- Draws the liquid out of one well of a 96-well plate. Eight work side by side at 9 mm pitch, under a vacuum of 0.4 to 0.6 bar.
- Datum: the tube's axis at the underside of a polypropylene block. Above it, a 1.45 mm hole rises 9 mm to a step and goes on to the suction gallery at 1.2 mm.
- During emptying the flat well floor lies 17.1 mm below the datum. It is 6.4 mm across, and its centre is 1.25 mm in front of the axis. The tube must end 0.1 mm above the floor and stay at least 1 mm from the well's wall.
- A 1.1 mm filling tube hangs 3 mm in front and ends 13 mm below the datum.
- Worst load: a tall obstacle under one tube can meet the lift motor's full 70 N.
- Salt buffer and dilute disinfectant run through it.
- 12,000 a year.

The tube has to reach almost to the well floor without touching the wall. It is 26 mm long: 9 mm up to the block's step, which sets its height, and 17 mm below.

At 1.5 mm outside it presses into the 1.45 mm hole and clears the wall by 3.2 - 1.25 - 0.75 = 1.2 mm. A 2 mm tube would leave 0.95 mm, less than is asked.

The 0.2 mm wall leaves a 1.1 mm bore of 0.95 mm². The gap under the tip is only π x 1.1 x 0.1 = 0.35 mm², so the bore is not the tightest point. With 0.82 mm² of metal, 70 N gives 86 MPa, which stainless 316 carries, and it withstands the buffer.

Drawn capillary already has both diameters, so the tube is only cut square and deburred. A burr at the tip would take up part of the 0.1 mm gap.

CAD program (CadQuery, mm):

```python
"""Aspirate tube."""

import cadquery as cq

ASPIRATE = dict(d=1.5, wall=0.2, tip=-17, top=9)


def tube(outer, inner, zs):
    return (
        cq.Workplane("XY", origin=(0, 0, zs[0]))
        .circle(outer / 2)
        .circle(inner / 2)
        .extrude(zs[1] - zs[0])
    )


row = ASPIRATE

result = tube(row["d"], row["d"] - 2 * row["wall"], (row["tip"], row["top"]))
```
